This part carries a whole robot arm. Heights are from its mounting face, on the arm's axis, and angles from the rear, anticlockwise from above; ten a year.

Below is a flat plate with six M6 threads on a 146 mm circle, the first at 30°, and two 6 mm pins, 6 mm high, on a 136 mm circle at 60° and 240°. The second pin is relieved, and bears only across the line between the two. Above, a gear's output faces down at height 36. It is 58 mm across, with eight M6 threads on a 32 mm circle and a 15 mm centring head that hangs down 5 mm. The gear's body is 72 mm across. A foam seal 1.5 mm thick goes round it from height 51 to 57, and must wipe the foot, squeezed by a third, as the arm turns. The gear's flange is 93 mm across and ends at height 64. Its bolt heads reach 91 mm across and end at height 59, and a ring 98 mm across ends at height 67.

At the rear, a connector at height 17, with a plate 46 mm wide and 28 mm high, needs an 18 mm hole, two M3 threads 39 mm apart and 26 mm of depth. Its lead lies inside in a coil about 90 mm across. The peak load is 107 N m, tilting or twisting. It is wiped with disinfectant.

Nearly every face is round about one axis, so the foot is turned from 6061-T6, 160 mm across and 66 mm high. That leaves 1 mm under the gear's ring. A stepped pocket from above clears the gear's flange and bolt heads at 94 mm, and its body at 74 mm, where the 1 mm gap squeezes the seal by a third.

Its 7 mm floor takes the output screws from below. Only 8 mm of it lies free between output and pocket wall, so it is stiff. The eight M6, of class 10.9 on hardened washers and tightened to 15 N m, give about 12.5 kN each and hold 8 × 12.5 kN × 0.12 × 16 mm = 190 N m by friction, against 107.

The hollow below is 116 mm across, for the lead's coil and the connector's back. Outside, six milled recesses leave 10 mm pads for the mounting bolts, and a flat 72 mm from the axis seats the connector. The outside flares from 98 mm at the top to the full rim. White paint finishes the outside. The mounting face, the gear's pocket, the screw seats and the holes are masked, as paint under a screw creeps and costs grip.

The model, in OpenSCAD:

```openscad
/* Arm foot. */

$fn = 96;
eps = 0.01;

GAP = 1;
SHOULDER_H = 194;
SHOULDER_ROLL = 117;
GEAR_SEAT = 3;
LINK_FACE = 11;
LINK_FLOOR = 7;
LINK_BORE = 15;
LEAD_IN = 0.5;

// Large drive
RING = 98;
RIM = 10;
BOLT = 5;
GEAR = 72;
TOP = 41;
RELIEF = 94;
OUT_PCD = 32;
OUT_BOLTS = 8;
FLOOR = TOP + LINK_FLOOR;
HEADS = GEAR_SEAT + RIM + BOLT + GAP;

FOOT_D = 160;
FOOT_RIM = 20;
FOOT_KNEE = [73, 35];
FOOT_FLARE_R = 110;
FOOT_ROOM = [116, 26, 104];  // diameter, height, crown diameter
FOOT_H = SHOULDER_H - SHOULDER_ROLL - LINK_FACE;
FOOT_PCD = 146;
FOOT_SLOT = 12;
FOOT_PAD = 10;
FOOT_DOWEL_PCD = 136;
SOCKET_X = 72;
SOCKET_W = 48;
SOCKET_Z = 17;
SOCKET_PITCH = 39;
SOCKET_HOLE = 18;

M3_PITCH = 0.5;
M3_TAP_DRILL = 2.5;
M6_CLEARANCE = 6.6;
POINT = 0.3;      // height of a 118 degree point over its diameter
SPOT_FACE = 1.5;  // extra depth of the output screws' holes, which break through the floor

function angle_of(v) = atan2(v[1], v[0]);

// Points of the arc about c from p to q
function arc(c, p, q, steps = 16) =
    let (r = norm(p - c), a = angle_of(p - c), b = angle_of(q - c))
    [for (k = [0 : steps])
        k == 0 ? p : k == steps ? q :
        c + r * [cos(a + (b - a) * k / steps), sin(a + (b - a) * k / steps)]];

module ring_of(pcd, count, z, start = 0) {
    for (k = [0 : count - 1])
        rotate(start + 360 * k / count)
            translate([pcd / 2, 0, z])
                children();
}

// What drill and tap take out, down from the mouth; a thread stands at its major diameter.
module drilled_room(d, depth, tap = 0, thread = 0) {
    wall = tap > 0
        ? [[tap / 2, eps], [tap / 2, -thread], [d / 2, -thread]]
        : [[d / 2, eps]];
    rotate_extrude()
        polygon(concat([[0, eps]], wall, [[d / 2, -depth], [0, -depth - POINT * d]]));
}

module foot_section() {
    r = FOOT_D / 2;
    room_r = FOOT_ROOM[0] / 2;
    neck = [RING / 2, FOOT_H];
    top = FOOT_H + LINK_FACE;  // the gear pocket's depths run down from here

    // The rim's arc leaves the upright wall tangentially
    run = r - FOOT_KNEE[0];
    rise = FOOT_KNEE[1] - FOOT_RIM;
    rim_centre = [r - (run * run + rise * rise) / (2 * run), FOOT_RIM];

    // The hollow flare runs from knee to neck
    chord = neck - FOOT_KNEE;
    half = norm(chord) / 2;
    flare_centre = (FOOT_KNEE + neck) / 2
        + [chord[1], -chord[0]] / norm(chord) * sqrt(FOOT_FLARE_R * FOOT_FLARE_R - half * half);
    flare = arc(flare_centre, FOOT_KNEE, neck);

    polygon(concat(
        [[r - LEAD_IN, 0], [r, LEAD_IN]],
        arc(rim_centre, [r, FOOT_RIM], FOOT_KNEE),
        [for (k = [1 : len(flare) - 1]) flare[k]],
        [
            [RELIEF / 2 + LEAD_IN, FOOT_H],
            [RELIEF / 2, FOOT_H - LEAD_IN],
            [RELIEF / 2, top - HEADS],
            [GEAR / 2 + 1 + LEAD_IN, top - HEADS],
            [GEAR / 2 + 1, top - HEADS - LEAD_IN],
            [GEAR / 2 + 1, top - TOP],
            [LINK_BORE / 2 + LEAD_IN, top - TOP],
            [LINK_BORE / 2, top - TOP - LEAD_IN],
            [LINK_BORE / 2, top - FLOOR],
            [FOOT_ROOM[2] / 2, top - FLOOR],
            [room_r, FOOT_ROOM[1]],
            [room_r, LEAD_IN],
            [room_r + LEAD_IN, 0]
        ]
    ));
}

module foot_slots() {
    ring_of(FOOT_PCD, 6, FOOT_PAD, 30)
        linear_extrude(FOOT_H)
            hull() {
                circle(d = FOOT_SLOT);
                translate([2 * FOOT_SLOT, 0]) circle(d = FOOT_SLOT);
            }
}

module foot_holes() {
    // Output screws, drilled from the gear's side
    ring_of(OUT_PCD, OUT_BOLTS, FOOT_H + LINK_FACE - TOP, 180 / OUT_BOLTS)
        drilled_room(M6_CLEARANCE, LINK_FLOOR + SPOT_FACE + 0.5);

    // Foot bolts
    ring_of(FOOT_PCD, 6, FOOT_PAD, 30)
        drilled_room(M6_CLEARANCE, FOOT_PAD + 0.5);

    // Reamed dowel holes, from below
    ring_of(FOOT_DOWEL_PCD, 2, 0, 60)
        rotate([180, 0, 0])
            drilled_room(6.02, 10);

    // Socket and its screws
    translate([SOCKET_X, 0, SOCKET_Z])
        rotate([0, 90, 0]) {
            drilled_room(SOCKET_HOLE, SOCKET_X - FOOT_ROOM[0] / 2 + 2);
            for (y = [-SOCKET_PITCH / 2, SOCKET_PITCH / 2])
                translate([0, y, 0])
                    drilled_room(M3_TAP_DRILL, 7 + 3 * M3_PITCH, tap = 3, thread = 7);
        }
}

module foot() {
    difference() {
        rotate_extrude($fn = 192) foot_section();
        foot_slots();
        translate([SOCKET_X, -SOCKET_W / 2, -1])
            cube([FOOT_D - SOCKET_X, SOCKET_W, FOOT_H + 2]);
        foot_holes();
    }
}

foot();
```
